- Closes a cable junction box on a robot's elbow; taken off to unplug the wrist cables.
- Datum: the middle of the flat seat under the box; z up.
- It goes over a U-shaped steel bracket, 81 mm wide in x, whose two legs have outer faces at y ±45 and are 73.5 mm high.
- The +y leg has M3 threads at x ±29, z 65, and a rubber grommet that reaches up to z 56.
- On the -y leg sits a conduit fitting with a 72 mm flange, centred at z 39, right against the leg's outer face. Its locking clip, 18 mm wide, is at the top, against the same face, and reaches z 78.
- Keeps off spatter and knocks; the socket inside is sealed by itself.
- 300 a year.

The bracket already closes the ends up to z 73.5, which leaves a top and two sides. I cut them from one blank of 2 mm DC01 and fold the sides down. The inside is 82 mm wide, 0.5 mm clear of the bracket on each side, and the top is at 78 mm. The sides stop 1 mm above the seat, so the hood never rocks on it.

It is fixed at one end only. A tab folds down over the +y leg and takes two M3 screws through 3.4 mm holes. It ends at z 58, 2 mm above the grommet. At the -y end the fitting's flange fills the face up to z 75, so there the hood has no tab. Flush with the leg, it would have no gap to the fitting's clip, and a hood folded 0.3 mm too long would jam on it: the top and sides end 1 mm shorter, at y -44, which is still over the 3 mm leg. The leg also stops 2.5 mm under the top, and spatter could get in through that slot. The +y leg leaves the same slot open for 6 mm on each side of the 70 mm tab. So a strip of silicone sponge, 3 mm thick and 10 mm wide, is glued under the top along each end; the legs squeeze it to 2.5 mm. It lies flush with the top's edge, since only 2 mm of the -y leg and 1 mm of the +y leg are under the top. The model has the steel alone, without these strips. With two screws out, it lifts straight off, past the conduit.

The part in CadQuery (millimetres):

```python
"""Elbow box hood."""

import cadquery as cq

CLEAR = {3: 3.4, 4: 4.5, 5: 5.5, 6: 6.6, 8: 9, 10: 11, 12: 13.5}

HOOD_SHEET = 2
HOOD_TAB = 20
HOOD_GAP = 1  # from the end of the top and sides to the clip of the conduit fitting
length, depth, height = 86, 90, 78

t, x, y, top = HOOD_SHEET, length / 2, depth / 2, height
run = depth - t - HOOD_GAP

inside = (
    cq.Workplane("XY", origin=(0, HOOD_GAP - y, 1))
    .box(2 * (x - t), run, top - t - 1, centered=(True, False, False))
    .edges("|Y and >Z")
    .fillet(t)
)
# silicone sponge, 3 x 10, is glued under the top, flush with both ends
hood = (
    cq.Workplane("XY", origin=(0, HOOD_GAP - y, 1))
    .box(2 * x, run, top - 1, centered=(True, False, False))
    .edges("|Y and >Z")
    .fillet(2 * t)
    .cut(inside)
)

tab = (
    cq.Workplane("YZ")
    .polyline([
        (y - 2 * t, top),
        (y - 2 * t, top - t),
        (y, top - t),
        (y, top - HOOD_TAB),
        (y + t, top - HOOD_TAB),
        (y + t, top),
    ])
    .close()
    .extrude(x - 4 * t, both=True)
    .edges(cq.selectors.NearestToPointSelector((0, y + t, top)))
    .fillet(2 * t)
    .edges(cq.selectors.NearestToPointSelector((0, y, top - t)))
    .fillet(t)
)

result = (
    hood.union(tab)
    .copyWorkplane(cq.Workplane("XZ", origin=(0, y + t, 0)))
    .pushPoints([(14 - x, height - 13), (x - 14, height - 13)])
    .circle(CLEAR[3] / 2)
    .cutBlind(t)
)
```
